Motor electronics hang under one end of a cart's frame. Design their carrier, 50 a year. Datum: the frame's end face (distances inward), its centre line and its underside.

- M6 threads: two in the end face, ±78 mm, 15.9 mm up; two in the underside, 321 mm in, ±78 mm.
- Servo driver 177 mm in, M4 on 80 x 158 mm, and a brake resistor beside it, on two M4 112 mm apart. Both shed heat through their feet. Computer and converter 64 mm in, ±72 mm, each on two M4 98 mm apart; brake terminals 261 mm in, on two M4 38 mm apart. All four pairs lie in line with the cart. Tallest 48 mm with plugs.
- Stop button (22 mm), antenna (M12 stud) and two M12 sockets (M16 barrels) face outwards.
- Two M32 cable glands 267 mm in, ±45 mm; three 28 mm cable bushings towards the cart's middle, at 0 and ±98 mm, 27 mm down.
- Room: 266 mm wide, 85 mm down; inward, 339 mm at the underside.
- Contents about 2 kg; dust from below.

The driver and resistor need a floor that takes up heat, so the tray is aluminium, 5052-H32, 3.04 mm thick. It is laser cut, bent with a 4 mm inner radius and anodised.

The floor hangs 59 mm below the frame, which leaves 56 mm inside for units of 48 mm. It is 262 mm wide, 2 mm clear on each side. Four walls keep most dust out, and the frame and deck close the top.

The outer wall runs up over the frame's end face and screws to it. The inner wall ends in a flange under the frame. Both have slots for M6, because bends scatter. The corners are relieved by 8 mm, so all four walls fold from one blank.

Twelve 5.4 mm holes take M4 clinch nuts, so every unit is screwed down from above. The end wall is cut for button, antenna and sockets, the floor for two glands at 32.3 mm, and the inner wall for three bushings.

CAD program (CadQuery, mm):

```python
"""Rear tray.

x runs outward from the cart's middle, with the frame's end face at x = 505. z = 0 is the tray's underside,
and the frame's underside is z = 59.35. Heights among the constants count from the ground.
"""

import cadquery as cq

CLEAR = {3: 3.4, 4: 4.5, 5: 5.5, 6: 6.6, 8: 9, 10: 11}  # ISO 273 medium
SLOT_PLAY = 3
CLINCH_NUTS = {4: (5.4, 7.9, 2), 6: (8.7, 11, 4)}  # self-clinching nuts: hole, body and height
DECK_L = 1010
DECK_Z = 325
DECK_T = 1.9
TUBE_H = 31.75
FRAME_TOP = DECK_Z - DECK_T
FRAME_LOW = FRAME_TOP - TUBE_H
FRAME_MID = FRAME_TOP - TUBE_H / 2
RELIEF = 5
CORNER_RELIEF, CORNER_GAP = 8, 0.5  # open corners of the trays
DUCT_Y, DUCT_Z = 98, 264  # the cables' ways along the cart
BUSH_HOLE = 28
TRAY_T, TRAY_R, TRAY_W, TRAY_LOW, TRAY_TOP, TRAY_SIDE_TOP = 3.04, 4, 262, 232, 318, 290  # frame and deck close it above
TRAY_FLANGE_X, TRAY_WALL_X, TRAY_SCREW_X, TRAY_SCREW_Y = 170, 204, 184, 78
MOTOR_DUCT = (238, 45)
GLAND_D = 32
GLAND_PLAY = 0.3
JUNCTION_X = 244
JUNCTION_SCREW = 19
DRIVER_X = 328
DRIVER_SCREW = (40, 79)
RESISTOR_Y = 106
RESISTOR_SCREW = 56
UNIT_AT = (441, 72)
UNIT_SCREW = 49
STOP_Z, STOP_HOLE = 262, 22.3
PORT_Z, PORT_HOLE, PORT_Y = 274, 16.2, 100  # two M12 sockets in the end wall: one for a scanner, the other for Ethernet
ANTENNA_Y = 55
ANTENNA_HOLE = 12.3
SIDES = (-1, 1)


def four(x, y):
    return [(i * x, j * y) for i in SIDES for j in SIDES]


DUCTS = [k * DUCT_Y for k in (-1, 0, 1)]
DRIVER_SCREWS = [(DRIVER_X + x, y) for x, y in four(*DRIVER_SCREW)]
RESISTOR_SCREWS = [(DRIVER_X + i * RESISTOR_SCREW, RESISTOR_Y) for i in SIDES]
JUNCTION_SCREWS = [(JUNCTION_X + i * JUNCTION_SCREW, 0) for i in SIDES]
MOTOR_GLANDS = [(MOTOR_DUCT[0], j * MOTOR_DUCT[1]) for j in SIDES]


def unit_screws(side):
    return [(UNIT_AT[0] + i * UNIT_SCREW, side * UNIT_AT[1]) for i in SIDES]


def driver_tray(clinched, fittings):
    t, c = TRAY_T, CORNER_RELIEF
    r, R = TRAY_R, TRAY_R + TRAY_T  # inside and outside of the bends
    hang, end, side, high = FRAME_LOW - TRAY_LOW, DECK_L / 2, TRAY_W / 2, TRAY_SIDE_TOP - TRAY_LOW
    top, wall = TRAY_TOP - TRAY_LOW, TRAY_WALL_X
    middle, length = (wall + end + t) / 2, end + t - wall

    # flange, inner wall, floor and end wall
    tray = (
        cq.Workplane("XZ")
        .moveTo(TRAY_FLANGE_X, hang)
        .lineTo(wall + t - R, hang)
        .tangentArcPoint((R, -R))
        .lineTo(wall + t, R)
        .tangentArcPoint((r, -r))
        .lineTo(end - r, t)
        .tangentArcPoint((r, r))
        .lineTo(end, top)
        .lineTo(end + t, top)
        .lineTo(end + t, R)
        .tangentArcPoint((-R, -R))
        .lineTo(wall + R, 0)
        .tangentArcPoint((-R, R))
        .lineTo(wall, hang - R)
        .tangentArcPoint((-r, r))
        .lineTo(TRAY_FLANGE_X, hang - t)
        .close()
        .extrude(side, both=True)
        .edges("|X and >Z")
        .fillet(RELIEF)
    )

    # side walls, with open corners
    corners = (
        cq.Workplane("XY")
        .pushPoints([(middle, j * side) for j in SIDES])
        .box(length, 2 * c, c, centered=(True, True, False))
    )
    bends = (
        cq.Workplane("YZ", origin=(middle, 0, 0))
        .moveTo(-side, high)
        .lineTo(-side, R)
        .tangentArcPoint((R, -R))
        .lineTo(side - R, 0)
        .tangentArcPoint((R, R))
        .lineTo(side, high)
        .lineTo(side - t, high)
        .lineTo(side - t, R)
        .tangentArcPoint((-r, -r))
        .lineTo(R - side, t)
        .tangentArcPoint((-r, r))
        .lineTo(t - side, high)
        .close()
        .extrude(length / 2 - c, both=True)
    )
    walls = (
        cq.Workplane("XY", origin=(0, 0, c))
        .pushPoints([(middle, j * (side - t / 2)) for j in SIDES])
        .box(length - 2 * (t + CORNER_GAP), t, high - c, centered=(True, True, False))
    )
    tray = tray.cut(corners).union(bends).union(walls)

    # floor
    tray = (
        tray.copyWorkplane(cq.Workplane("XY"))
        .pushPoints(clinched)
        .circle(CLINCH_NUTS[4][0] / 2)
        .cutBlind(t)
        .copyWorkplane(cq.Workplane("XY"))
        .pushPoints(MOTOR_GLANDS)
        .circle((GLAND_D + GLAND_PLAY) / 2)
        .cutBlind(t)
    )

    # end wall
    for d, y, z in ((STOP_HOLE, 0, STOP_Z), *[(PORT_HOLE, j * PORT_Y, PORT_Z) for j in SIDES], *fittings):
        tray = (
            tray.copyWorkplane(cq.Workplane("YZ", origin=(end, 0, 0)))
            .pushPoints([(y, z - TRAY_LOW)])
            .circle(d / 2)
            .cutBlind(t)
        )
    tray = (
        tray.copyWorkplane(cq.Workplane("YZ", origin=(end, 0, 0)))
        .pushPoints([(j * TRAY_SCREW_Y, FRAME_MID - TRAY_LOW) for j in SIDES])
        .slot2D(SLOT_PLAY + CLEAR[6], CLEAR[6], 90)
        .cutBlind(t)
    )

    # flange and inner wall
    return (
        tray.copyWorkplane(cq.Workplane("XY", origin=(0, 0, hang)))
        .pushPoints([(TRAY_SCREW_X, j * TRAY_SCREW_Y) for j in SIDES])
        .slot2D(SLOT_PLAY + CLEAR[6], CLEAR[6])
        .cutBlind(-t)
        .copyWorkplane(cq.Workplane("YZ", origin=(wall, 0, 0)))
        .pushPoints([(y, DUCT_Z - TRAY_LOW) for y in DUCTS])
        .circle(BUSH_HOLE / 2)
        .cutBlind(t)
    )


TRAY_NUTS = DRIVER_SCREWS + RESISTOR_SCREWS + JUNCTION_SCREWS + unit_screws(1)
REAR_TRAY_HOLES = (TRAY_NUTS + unit_screws(-1), [(ANTENNA_HOLE, ANTENNA_Y, STOP_Z)])

result = driver_tray(*REAR_TRAY_HOLES)
```
